- Closes the open end of a greased strain wave reducer and carries its belt-driven input shaft.
- Datum: the reducer's end face, 79 mm across. It has a 48 mm spigot, 3 mm high, and six M4 screw holes on a 71 mm circle.
- The shaft runs in a double-row bearing, 15 × 28 × 10 mm, and a lip seal, 18 × 24 × 3 mm. The shaft's bearing shoulder lies 6.5 mm from the datum.
- A belt pulley begins 18.5 mm from the datum.
- Belt pull is up to about 60 N plus pretension. The reducer also pushes the shaft along its axis, both ways.
- No grease may reach the belt.
- 100 a year.

Spigot, seal and bearing must share one axis, so this is a lathe part in 6061 aluminium, with its screw holes drilled afterwards.

A 6 mm flange, 79 mm across, matches the reducer. Its underside has a 48 mm recess that centres on the spigot, and round it a recess 1.2 mm deep for a 1.5 mm O-ring, which is squeezed by a fifth. The 48 mm recess is 3.2 mm deep, 0.2 mm more than the spigot's height. At just 3 mm, a spigot slightly too high would hold the flange off the reducer and ease the O-ring. The 3.2 mm leave the seal's bore 3.3 mm long, still enough for the 3 mm seal.

Next comes the seal's bore, then the bearing's 28 mm seat with a light press fit. The step between them stops the bearing from moving inward. Thrust the other way needs a retainer, so the 55 mm hub has four M3 threads on a 46 mm circle for one. The hub ends 16.5 mm from the datum, which leaves 2 mm before the pulley. A 1.5 mm retainer fits there. Its M3 button heads, 1.65 mm high, reach past the pulley's near end and stand beside it, so the cap must go on with two opposite M3 screws in line with the belt's run. The six M4 holes would also take it turned by 60° or 120°, where a head rubs the belt.

The model, in CadQuery:

```python
"""Input cap. The datum, the reducer's end face, lies at z = 32, and the pulley is toward +Z."""

import cadquery as cq

GRIP = 0.01  # interference at a bearing
EDGE = 0.3
WAVE_FLANGE = 79
WAVE_SPIGOT = 48
WAVE_CASE_SEAL = 54
WAVE_CORD = 1.5
WAVE_RECESS = 1.2
INPUT_SEAL, INPUT_SEAL_Z, INPUT_BEARING_Z = (18, 24, 3), 35.2, (38.5, 48.5)  # the seal's bore begins 0.2 beyond the reducer's 3 mm spigot
INPUT_CAP_TOP = 38
RETAINER_D = 54
BEARING_OUTSIDE = 28
SCREW_CLEARANCE = 4.5
TAP, TAP_DRILL, TAP_PITCH, TAP_DEPTH = 3, 2.5, 0.5, 8

flange_r = WAVE_FLANGE / 2
boss_r = (RETAINER_D + 1) / 2
bearing_r = (BEARING_OUTSIDE - GRIP) / 2
seal_r = (INPUT_SEAL[1] - 0.1) / 2
spigot_r = WAVE_SPIGOT / 2
cord_r = WAVE_CASE_SEAL / 2 + WAVE_CORD
shoulder, top = INPUT_BEARING_Z
recess = 32 + WAVE_RECESS

# A turned profile, listed anticlockwise, with its square outer corners chamfered.
profile = [
    (flange_r - EDGE, 32), (flange_r, 32 + EDGE),
    (flange_r, INPUT_CAP_TOP - EDGE), (flange_r - EDGE, INPUT_CAP_TOP),
    (boss_r, INPUT_CAP_TOP),
    (boss_r, top - EDGE), (boss_r - EDGE, top),
    (bearing_r + EDGE, top), (bearing_r, top - EDGE),
    (bearing_r, shoulder),
    (seal_r + EDGE, shoulder), (seal_r, shoulder - EDGE),
    (seal_r, INPUT_SEAL_Z + EDGE), (seal_r + EDGE, INPUT_SEAL_Z),
    (spigot_r, INPUT_SEAL_Z),
    (spigot_r, recess + EDGE), (spigot_r + EDGE, recess),
    (cord_r, recess),
    (cord_r, 32 + EDGE), (cord_r + EDGE, 32),
]
cap = cq.Workplane("XZ").polyline(profile).close().revolve(360, (0, 0), (0, 1))

# screws
screws = (
    cq.Workplane("XY", origin=(0, 0, 32))
    .polarArray(71 / 2, 0, 360, 6)
    .circle(SCREW_CLEARANCE / 2)
    .extrude(INPUT_CAP_TOP - 32)
)

# retainer screws
core = TAP_DRILL / 2
thread_end = top - TAP_DEPTH
floor = thread_end - 2 * TAP_PITCH
tapped_hole = (
    cq.Workplane("XZ")
    .polyline([(0, floor - 0.6 * core), (core, floor), (core, thread_end), (TAP / 2, thread_end), (TAP / 2, top), (0, top)])
    .close()
    .revolve(360, (0, 0), (0, 1))
    .val()
)
retainer_screws = (
    cq.Workplane("XY")
    .polarArray(46 / 2, 0, 360, 4)
    .eachpoint(lambda loc: tapped_hole.moved(loc))
)

result = cap.cut(screws).cut(retainer_screws)
```
